A running robot carries a blue status light round the top of its sensor mast, and spectators must see an even glow by day. A self-adhesive LED strip, 8 mm wide and about 2 mm thick, runs 204 degrees round the front, shines outward and needs something to stick to and shine through. Above is a crown with a downward-facing seat, 123.6 mm in diameter and 1.5 deep. Below, 10.5 mm under the seat's floor, is a flat plate 123 across. Three pillars inside, all toward the back, reach 58.8 mm from the axis; the strip ends short of them. It hangs outdoors, carries no load, and 40 are needed a year.

The band has to pass light and hide the single LEDs, which rules out metal and opaque nylon. At 40 a year a mould would never pay, so I print it in milky blue resin.

It is a plain ring, 123 mm outside and 10.5 high. The seat leaves it 0.3 mm all round for glue. Of its height 1.5 mm disappears into the crown and 9 mm stays visible. The bore is 118, which gives a 2.5 mm wall to spread the light and still clears the pillars by 0.2 mm. With the LEDs right against it, so thin a wall doesn't hide those of an ordinary strip: at 60 a metre they stand 17 mm apart and show as dots. So I ask the mast's designer for a chip-on-board strip of the same size and power, with 480 LEDs a metre: they stand 2.1 mm apart, less than the wall is thick, and their light runs together in it. The resin is milky because a clear one would spread nothing. Milky resin swallows part of the light and the strip has only 2 W, so a printed piece with the strip behind it must first be looked at in full sun. If the glow is lost there, the resin needs less white or the strip more power. The inside is smooth, so the strip's lit face can be bonded straight to it with clear neutral-cure silicone. The strip's own tape won't do: it is on the back, and would turn the LEDs inward. Nor can the strip pass behind the pillars, so the back 156 degrees of the band have no LEDs and stay dim.

CAD program (CadQuery, mm):

```python
"""Light band, printed in milky blue resin to blend the LEDs behind it. Z runs up the mast's axis from a zero far below: the plate's top is at 683, the crown's lower edge at 692 and the seat's floor at 693.5."""

import cadquery as cq

BAND_D = 123
BAND_Z = (683, 692)

bore = BAND_D - 5
d = BAND_D
z0 = BAND_Z[0]
z1 = BAND_Z[1] + 1.5

result = (
    cq.Workplane("XY", origin=(0, 0, z0))
    .circle(d / 2)
    .circle(bore / 2)
    .extrude(z1 - z0)
)
```
